Heart of a clamp's drive. Two air cylinders stand back to back on this part, and it hangs under the clamp's base plate.

Origin on the cylinders' common axis (y), midway between them; z up.

- Base plate: underside at z = 39, 18 thick, with two 9 mm holes for M8 at x = ±14, y = 0.
- Cylinders: 75.5 square, 99 long, four through-holes for M6 on a 56.5 square.
- Pinion: module 1.5, 20 teeth, 15 wide, centred at x = -57, its axis along x. Its hub ends at x = -45.5. It runs on a 12 mm shoulder screw with an M10 thread.
- Two racks, 15 × 15, run along y above and below it, with their backs at z = ±28.5. They must not climb out of mesh when one jaw carries the full 1.4 kN.

60 a year.

The racks need backing, so the block ends in a fork. Its slot is 57.2 high, which leaves 0.1 mm behind each rack. Under 1.4 kN the teeth push a rack back with 1.4 × tan 20° = 0.51 kN. The thinner prong, 10.4 high and 25 wide, then bends at only 14 MPa. The slot's floor at x = -45 leaves the pinion's hub 0.5 mm, and holds the M10 thread of its screw.

C45 suits a face that racks rub on, and holds small threads well. I start from bright flat, 80 × 25: its drawn faces are flat enough to seat both cylinders without machining. Sawn to 104, it covers their ends and the racks.

Each of the four M6 threads runs right through and takes a screw from either side, 11 mm deep, so the screws don't meet. Two M8 threads in the top hold the base plate. Only the fork is milled; the holes are made in a jig.

CAD program (CadQuery, mm):

```python
"""Centre block. Carries both cylinders, and the pinion in a fork whose prongs back the racks; z runs along the rods' axis."""

import cadquery as cq

COMPACT_STEP = 56.5
ROD_DOWN = 39
CENTRE_BLOCK, CENTRE_REACH, CENTRE_SCREWS, CENTRE_TAP = (80, 25), (-66, 38), (-14, 14), 20
MODULE = 1.5
PINION_TEETH = 20
PINION_HUB = 4
RACK = 15
RACK_X = -57
RACK_PLAY = 0.1
COMPACT_HOLES = [(i * COMPACT_STEP / 2, j * COMPACT_STEP / 2) for i in (-1, 1) for j in (-1, 1)]
PITCH_R = MODULE * PINION_TEETH / 2
RACK_BACK, PINION_SEAT = PITCH_R - MODULE + RACK, RACK_X + RACK / 2 + PINION_HUB + 0.5

wide, t = CENTRE_BLOCK
block = cq.Workplane("XY", origin=(CENTRE_REACH[0], ROD_DOWN - wide, 0)).box(
    CENTRE_REACH[1] - CENTRE_REACH[0], wide, t, centered=(False, False, True)
)
fork = (
    cq.Workplane("XY", origin=(PINION_SEAT - wide, 0, 0))
    .box(wide, 2 * (RACK_BACK + RACK_PLAY), t, centered=(False, True, True))
    .edges("|Z")
    .fillet(PINION_HUB)
)
holes = cq.Workplane("XY").pushPoints(COMPACT_HOLES).circle(3).extrude(t / 2, both=True)
screws = (
    cq.Workplane("XZ", origin=(0, ROD_DOWN, 0))
    .pushPoints([(x, 0) for x in CENTRE_SCREWS])
    .circle(4)
    .extrude(CENTRE_TAP)
)
pinion_screw = cq.Workplane("YZ", origin=(PINION_SEAT, 0, 0)).circle(5).extrude(CENTRE_TAP)

result = block.cut(fork).cut(holes).cut(screws).cut(pinion_screw)
```
